The impeller of a small suction fan is moulded with open blades. Design the front disc that closes them and leads the air in; 50,000 a year.

Heights run from the plane of the blade tips, positive toward the impeller's back disc. There are nine blades, 1.0 mm thick, bevelled to 0.7 mm over their last 0.3 mm. Each is an arc from radius 14 to 34.5 that sweeps back by 70° and passes radius 23.5 at 43.4°. Seen from the back disc, the blades run clockwise on their way out, and the impeller turns anticlockwise. The impeller is 70 mm across and made of PA6 with 30% glass.

Below lies a fixed plate, its top at -2.2, 1.8 mm thick, with a 27.8 mm inlet hole. As little air as possible should slip back between plate and disc.

It spins at 22,000 rpm and is balanced after joining by trimming the rim. The joint must be permanent and must not rattle loose.

The disc has to become one piece with the blades, so it takes the same PA6-GF30 and is welded on by ultrasound. Nylon welds best in a shear joint. Each blade enters a groove 0.8 mm wide and 1 mm deep, 0.2 mm narrower than the blade, and melts its way down. The blade's bevelled tip finds the groove first.

The grooves lie between low beads, about 1 mm wide on each side. The disc itself stays 1.4 mm thick and isn't weakened. The beads stop short of the rim, which leaves plain disc to trim for balance.

At 22,000 rpm the rim moves at 81 m/s; a free ring there carries 1,360 x 81² = 9 MPa, low for this material.

The eye is 24 mm wide. Its collar, 26.8 mm outside, dips 1.2 mm into the inlet hole with a 0.5 mm gap all round, so leaking air has to turn through a narrow ring. The disc clears the plate by 0.8 mm.

CAD program (CadQuery, mm):

```python
"""Impeller shroud. The plane of the blade tips, the brief's zero, lies at z = 37 here; +Z points to the back disc. Front disc; its eye dips into the inlet. Each blade is welded into a groove that is narrower than it, between two beads: a shear joint."""

import math
import cadquery as cq

SHEAR_H, SHEAR_FIT = 1, 0.2         # depth of the shear joint, and how much narrower its groove is than the blade
DUCT_Z = 33
IMPELLER_R = 35
EYE_R = 12
BLADES = 9
BLADE_Z = 37
BLADE_T = 1
BLADE_SWEEP = 70
DISC_T = 1.4


def polar(r, angle):
    return r * math.cos(math.radians(angle)), r * math.sin(math.radians(angle))


def blade(*levels, end=0.99):
    """A backward-curved blade through levels (thickness, z)."""
    stations = [(EYE_R + DISC_T + 0.6, 0), (23.5, -0.62 * BLADE_SWEEP), (IMPELLER_R - 0.5, -BLADE_SWEEP)]
    centre = cq.Edge.makeThreePointArc(*(cq.Vector(*polar(*s)) for s in stations))

    def side(offset):
        points = [centre.positionAt(u) + centre.tangentAt(u).cross(cq.Vector(0, 0, offset)) for u in (0.02, 0.5, end)]
        return [(p.x, p.y) for p in points]

    def section(t, z):
        a, b = side(t / 2), side(-t / 2)
        return (
            cq.Workplane("XY", origin=(0, 0, z))
            .moveTo(*a[0])
            .threePointArc(a[1], a[2])
            .lineTo(*b[2])
            .threePointArc(b[1], b[0])
            .close()
            .val()
        )

    return cq.Solid.makeLoft([section(*level) for level in levels], True)


def around(body):
    """The body, once for each blade."""
    return cq.Workplane("XY").polarArray(0, 0, 360, BLADES).eachpoint(lambda loc: body.moved(loc))


r, groove, top = EYE_R + DISC_T, BLADE_T - SHEAR_FIT, BLADE_Z + SHEAR_H
shroud = (
    cq.Workplane("XZ")
    .polyline([(EYE_R, DUCT_Z + 0.6), (r, DUCT_Z + 0.6), (r, BLADE_Z - DISC_T), (IMPELLER_R, BLADE_Z - DISC_T), (IMPELLER_R, BLADE_Z), (EYE_R, BLADE_Z)])
    .close()
    .revolve(360, (0, 0, 0), (0, 1, 0))
    .union(around(blade((groove + 2.1, BLADE_Z), (groove + 1.9, top), end=0.93)))
    .cut(around(blade((groove, BLADE_Z), (groove + 0.04, top), end=0.93)))
)

result = shroud
```
